Inside a guardrail post with a square bore of 30.9 mm slides the member that carries its lower jaw. Measured from this member's foot, the post's mouth is at 43 mm when the jaws are shut and at 493 mm when they are 450 mm open. The jaw's two legs, 28.6 mm apart and 38 mm high, grip its foot. A barrel-shaped drive nut, 20.6 mm in diameter and 30 mm long, lies across it with its axis 770 mm up, and lifts it with 2.7 kN. A 14 mm screw with a 20 mm head passes through the middle. Storms bend the foot with 470 N m. It works greased, outdoors, and 4,000 a year are wanted.

Bending at the foot decides the wall. Square S355 tube, 28.6 mm outside with a 3.2 mm wall, has 2,300 mm³ and sees 204 MPa. A 2 mm wall would see about 290 MPa, too close to yield at 355. The bore of 22.2 mm still lets the screw's 20 mm head pass.

At 800 mm long, 307 mm stays in the post when fully open. Over that length the 2.35 mm of play allows only 0.44 degrees of rock.

A 21 mm hole through both side walls seats the drive nut loosely enough to swivel, so the joint needs no weld. The hole's centre is 30 mm below the top, which leaves 19.5 mm of wall above it to take the lift. The tube is sawn, drilled in a jig and galvanized after the jaw is welded on.

CAD program (FreeCAD, mm):

```python
"""Inner tube."""

import FreeCAD as App
import Part
from FreeCAD import Vector

INCH = 25.4
TUBE_R = 4                  # outside corners of all tubes
INNER = 1.125 * INCH        # inner tube
INNER_WALL = INCH / 8       # yields at 815 N m; a storm on the planks gives 470
INNER_L = 800               # still 300 in the post when fully open
NUT_SEAT = 21               # through both side walls: the tube hangs on the drive nut's ends
NUT_DOWN = 30               # from the tube's top
SEAT_Z = INNER_L - NUT_DOWN


def square_bar(size, length, radius):
    bar = Part.makeBox(size, size, length, Vector(-size / 2, -size / 2, 0))
    upright = [e for e in bar.Edges if e.BoundBox.ZLength > length / 2]
    return bar.makeFillet(radius, upright)


def square_tube(size, wall, length):
    bore = square_bar(size - 2 * wall, length, TUBE_R - wall)
    return square_bar(size, length, TUBE_R).cut(bore)


seat = Part.makeCylinder(
    NUT_SEAT / 2, 2 * INNER, Vector(0, -INNER, SEAT_Z), Vector(0, 1, 0)
)

result = square_tube(INNER, INNER_WALL, INNER_L).cut(seat).removeSplitter()
Part.show(result)
```
